This is the lower part of a robot's bent left arm; a matching upper part closes it at the height of the wrist axis, 2.5 mm above mid-height. From an upright pivot the arm runs 74 mm, bends 65° inward and runs 96 mm to the wrist. At the pivot it grips a 5 mm pin, 27 mm long, above and below a post 18 mm across and 23 high; the bearings' inner rings there are 6.9 mm outside. An M3 screw with a 9 mm washer enters each end of the pin from outside. The arm swings 30° outward and 35° inward from the pose drawn; 5° further on, the fork's edge, 8 mm from the pivot, meets a rib on the post. Back from the wrist end, two 19 mm bearings lie at 2 to 7 and 15 to 20 mm, then a 12 x 23 x 23 servo from 29 to 52. The servo's mount has ears that rest at wrist-axis height, with screws 58 mm back and 8 mm to each side. Leads of 2.5 and 2 mm enter the inner side 32 and 39 mm from the pivot. The hand may be loaded with 13 N, about 150 mm from the elbow. 20 a year.

Bearings, servo and plugged leads cannot be threaded into a closed tube, so this half is an open trough into which they are laid. It is printed in PETG, and the seats for pin and bearings are then milled.

- Closed, the arm is 26 x 33 mm with 2.5 mm walls. The 13 N load makes 2 N m at the elbow, under 1 MPa if the halves act together.
- The last 62 mm are solid but for the pockets, so the bearing seats, at 18.95 mm, grip firmly.
- The lower fork arm is 4.6 mm thick. A 6.8 mm land, 0.4 mm high, touches only the bearing's inner ring.
- All closing screws enter from below, out of sight. Two of them sit between the wrist bearings, where the halves must clamp hardest.
- Two 3.2 mm holes take the upper half's locating pegs.
- Half-round grooves at the joint, of the leads' own 2.5 and 2 mm, guide the leads but do not pinch them. So a cable tie 2.5 mm wide is drawn tight round each lead just inside the wall before the halves close. Its head, about 5 mm across, cannot pass the groove, so a pull stops there and not at the plug. The leads lie only 7 mm apart, so the heads point down into the trough; between tie and plug each lead keeps a little slack.

The model, in build123d:

```python
"""Left arm bottom. The origin lies at the shoulder, level with the arm's mid-height; the pivot stands at x 143, y -30. Up is +z, outward +x."""

import math
from functools import cache
from build123d import *

M3_CLEAR = 3.4
INSERT_D = 4
PILOT_22, PILOT_29, SLIDE = 1.9, 2.5, 0.2
CLEAR_22 = 2.4
CLEAR_29 = 3.2
SMALL_SINK = 4.6
LARGE_SINK = 6.4
SEAT_FIT = 0.05
CHAMFER = 0.4
HAND_LEAD = 2.5
GRIP_LEAD = 2
WALL = 2.5
SEAM = 0.4
BOSS_D = 9
HORN_H = 4.5
MICRO = (12, 23, 23)
MICRO_NOSE = 6
MICRO_HOLES = (0, 12)
BAR, BAR_TOP = (4, 14, 2), 8  # bar horn, and its top above the case
SWING_SERVO = (100, -8)
SWING_TOP = 12
PIVOT, POST_D, POST_H = (143, -30), 18, 23
SWING_BEARING = (5, 11, 5, 6.9)  # 685
SWING_PIN = (4.99, 27, 3)  # journals, a push fit in the bearings; length; thread
PIN_SOCKET = 5.1
CRANK_R = 17
CRANK_T = 3
CRANK_Z = SWING_TOP + HORN_H
CRANK_POSE = -math.degrees(math.atan2(SWING_SERVO[1] - PIVOT[1], PIVOT[0] - SWING_SERVO[0]))
ARM_W, ARM_H, ARM_EDGE, ARM_ROOT, CUFF_EDGE = 26, 33, 4.5, 11, 3.5
UPPER_L, UPPER_OUT, FORE_L, FORE_IN, ELBOW_R = 74, 30, 96, 35, 30
WRIST_Z, FORK, FORK_EDGE = 2.5, 11.9, 8
ARM_SOLID, ARM_LEADS, PLUG_ROOM = 62, {HAND_LEAD: 32, GRIP_LEAD: 39}, 5.2  # solid length at the wrist; lead holes from the pivot; half the way for the plugs
ARM_FIX, ARM_SEAT, ARM_PILOT = [(2, -20), (-1.5, -22)], -1, 7.5  # screws from the pivot and the elbow
CUFF_FIX, CUFF_SEAT = (9.3, 11), -7.5  # two screws between the wrist's bearings draw the halves onto them
PEG_AT, PEG = (9.5, 40), (3, 2.4)  # two pegs locate the halves
WRIST_BEARING, WRIST_LIP, WRIST_SPACER = (10, 19, 5, 12.9), 2, (10.1, 8)  # two 6800, and the bore and length of the spacer between them
WRIST_RINGS = (WRIST_LIP, WRIST_LIP + WRIST_BEARING[2] + WRIST_SPACER[1])  # where each begins
MOUNT, MOUNT_EAR, MOUNT_FIX = (14, 15.5, 2.5), (21.4, 3, 9.5), (8, 6)  # the wrist servo's mount: plate; span, thickness and length of its ears; their screws
HUB_END = -23
HUB_SHOULDER = 12.5
WRIST_SERVO_Y = -HUB_END - BAR[2] + BAR_TOP
CUT = Mode.SUBTRACT
UP, DOWN, FRONT, BACK, LEFT, RIGHT = (0, 0, 1), (0, 0, -1), (0, -1, 0), (0, 1, 0), (1, 0, 0), (-1, 0, 0)


def facing(point, way):
    """A place whose z points that way."""
    turn = {UP: (0, 0, 0), DOWN: (180, 0, 0), FRONT: (90, 0, 0), BACK: (-90, 0, 0), LEFT: (0, 90, 0), RIGHT: (0, -90, 0)}[way]
    return Location(point, turn)


def pairs(points, z, way):
    return [facing((s * x, y, z), way) for x, y in points for s in (1, -1)]


def shifted(places, z):
    return [at * Pos(0, 0, z) for at in places]


def within(frame, places):
    return [frame * at for at in places]


def xy(at):
    return at.position.X, at.position.Y


LEVER_PIN = Location((*PIVOT, CRANK_Z + CRANK_T), (0, 0, CRANK_POSE)) * Pos(0, CRANK_R)
PIVOT_ENDS = [facing((*PIVOT, ARM_H / 2), UP), facing((*PIVOT, -ARM_H / 2), DOWN)]
UPPER = Location((*PIVOT, 0), (0, 0, UPPER_OUT))
ELBOW = UPPER * Location((0, -UPPER_L, 0), (0, 0, -UPPER_OUT - FORE_IN))
WRIST = ELBOW * Pos(0, -FORE_L, WRIST_Z)
ARM_SCREWS = [facing((*xy(leg * Pos(*at)), ARM_SEAT), DOWN) for leg, at in zip((UPPER, ELBOW), ARM_FIX)]
CUFF_SCREWS = [facing((*xy(WRIST * Pos(s * CUFF_FIX[0], CUFF_FIX[1])), CUFF_SEAT), DOWN) for s in (1, -1)]
PEGS = within(WRIST, pairs([PEG_AT], 0, UP))
WRIST_MOUNT = WRIST * facing((0, WRIST_SERVO_Y + MICRO[2], 0), BACK)  # its y points down
MOUNT_SCREWS = [facing((s * MOUNT_FIX[0], -MOUNT_EAR[1], MOUNT_FIX[1]), FRONT) for s in (1, -1)]
ARM_LEAD_HOLES = {d: UPPER * facing((-ARM_W / 2, -along, WRIST_Z), RIGHT) for d, along in ARM_LEADS.items()}


def block(x0, x1, y0, y1, z0, z1, mode=Mode.ADD, at=Location()):
    """A box between those limits."""
    with Locations(at * Pos((x0 + x1) / 2, (y0 + y1) / 2, (z0 + z1) / 2)):
        Box(abs(x1 - x0), abs(y1 - y0), abs(z1 - z0), mode=mode)


def boss(places, d, z0, z1, mode=Mode.ADD):
    """A cylinder at each place, from z0 to z1 along the place's own z."""
    with Locations(*shifted(places, (z0 + z1) / 2)):
        Cylinder(d / 2, abs(z1 - z0), mode=mode)


def bore(places, d, z0, z1):
    boss(places, d, z0, z1, CUT)


def outline(plane, points, radius=0):
    with BuildSketch(plane) as sketch:
        with BuildLine():
            Polyline(*points, close=True)
        make_face()
        if radius:
            fillet(sketch.vertices(), radius)
    return sketch.sketch


def turned(profile):
    """A solid of revolution about z, from its (radius, z) profile."""
    with BuildPart() as part:
        revolve(outline(Plane.XZ, profile), Axis.Z)
    return part.part


def arm_plan(inset, start, end):
    """The bent arm seen from above, from start along its upper leg to end before the wrist."""
    half, corner = ARM_W / 2 - inset, math.tan(math.radians(UPPER_OUT + FORE_IN) / 2)
    root = half if inset else ARM_ROOT
    with BuildSketch() as plan:
        with BuildLine():
            sides = []
            for s in (1, -1):
                points = [UPPER * Pos(s * root, -start), UPPER * Pos(s * half, -start - 22), ELBOW * Pos(s * half, s * half * corner), WRIST * Pos(s * half, end)]
                sides.append([xy(at) for at in points])
                Line(*sides[-1][:2])
                FilletPolyline(*sides[-1][1:], radius=ELBOW_R + s * half)
            Line(sides[0][-1], sides[1][-1])
            if inset:
                Line(sides[0][0], sides[1][0])
            else:
                ThreePointArc(sides[0][0], xy(UPPER * Pos(0, root)), sides[1][0])
        make_face()
    return plan.sketch


@cache
def left_arm():
    """The whole arm, before it is parted along the wrist's axis."""
    wrist = [WRIST * facing((0, 0, 0), BACK)]
    (front, rear), (_, outside, wide, _), pivot = WRIST_RINGS, WRIST_BEARING, Pos(*PIVOT)
    with BuildPart() as arm:
        extrude(arm_plan(0, 0, 0), ARM_H / 2, both=True)
        end_face = arm.faces().sort_by_distance(WRIST.position)[0]
        fillet([e for e in arm.edges().filter_by(Plane.XY) if not end_face.is_inside(e @ 0.5)], ARM_EDGE)
        fillet(arm.faces().sort_by_distance(WRIST.position)[0].edges(), CUFF_EDGE)
        extrude(arm_plan(WALL, 18, ARM_SOLID), ARM_H / 2 - WALL, both=True, mode=CUT)
        # the fork round the post, and a lever that lies wholly in the upper half
        bore([pivot], POST_D + 8, -FORK, FORK)
        block(-ARM_W, ARM_W, -FORK_EDGE, 0, -FORK, FORK, CUT, UPPER)
        boss(PIVOT_ENDS, SWING_BEARING[3] - 0.1, FORK - ARM_H / 2, (POST_H - ARM_H) / 2)
        with BuildSketch(Plane.XY.offset(FORK)):
            SlotCenterPoint([(a + b) / 2 for a, b in zip(PIVOT, xy(LEVER_PIN))], xy(LEVER_PIN), 10)
        extrude(amount=ARM_H / 2 - FORK)
        bore([Pos(*xy(LEVER_PIN))], INSERT_D, FORK, ARM_H)
        bore([pivot], PIN_SOCKET, -SWING_PIN[1] / 2, SWING_PIN[1] / 2)
        bore([pivot], M3_CLEAR, -ARM_H, ARM_H)
        # wrist bearings, horn room, and the pockets for the servo and its mount
        bore(wrist, HUB_SHOULDER + 1, 0, WRIST_SERVO_Y)
        bore(wrist, outside - 3, 0, front)
        bore(wrist, outside - 3, rear, WRIST_SERVO_Y)
        for y in WRIST_RINGS:
            bore(wrist, outside - SEAT_FIT, y - SLIDE / 2, y + wide + SLIDE / 2)
        block(-MOUNT[0] / 2 - SEAM, MOUNT[0] / 2 + SEAM, 0, MOUNT[1] + SEAM, -SEAM, MOUNT[2] + SEAM, CUT, WRIST_MOUNT)
        block(-MOUNT_EAR[0] / 2 - SEAM, MOUNT_EAR[0] / 2 + SEAM, -MICRO_NOSE - SLIDE, 0, -SEAM, MOUNT_EAR[2] + 1, CUT, WRIST_MOUNT)
        half = MICRO[0] / 2 + SLIDE
        block(-half, half, WRIST_SERVO_Y - SLIDE, WRIST_SERVO_Y + MICRO[2] + SLIDE, MICRO_NOSE - MICRO[1] - SLIDE, MICRO_NOSE + SLIDE, CUT, WRIST)
        block(-PLUG_ROOM, PLUG_ROOM, WRIST_SERVO_Y + 1, ARM_SOLID + 1, -MICRO_HOLES[1] - 3, 3, CUT, WRIST)
        for d, at in ARM_LEAD_HOLES.items():  # the leads are laid in with their plugs on and a cable tie round each inside the wall, and the halves close on them
            bore([at], d, 1, -5)
        boss(ARM_SCREWS, BOSS_D, ARM_H / 2 + ARM_SEAT - 1, ARM_SEAT + 1 - ARM_H / 2)
        for screws, seat, head, shank, pilot in ((ARM_SCREWS, ARM_SEAT, LARGE_SINK, CLEAR_29, PILOT_29), (CUFF_SCREWS, CUFF_SEAT, SMALL_SINK, CLEAR_22, PILOT_22)):
            bore(screws, head, 0, ARM_H)
            bore(screws, shank, 0, seat - WRIST_Z)
            bore(screws, pilot, 0, seat - WRIST_Z - ARM_PILOT)
        bore(within(WRIST_MOUNT, MOUNT_SCREWS), PILOT_22, 0, -MOUNT_EAR[1] - ARM_PILOT)
    return arm.part


keep = Keep.BOTTOM

with BuildPart() as half:
    add(left_arm())
    split(bisect_by=Plane.XY.offset(WRIST_Z), keep=keep)
    r, long = PEG[0] / 2, PEG[1]
    if keep == Keep.TOP:
        peg = turned([(0, -long), (r - CHAMFER, -long), (r, CHAMFER - long), (r, 0), (0, 0)])
        add([at * peg for at in PEGS])
    else:
        bore(PEGS, PEG[0] + SLIDE, 0, -long - 0.6)

result = half.part
```
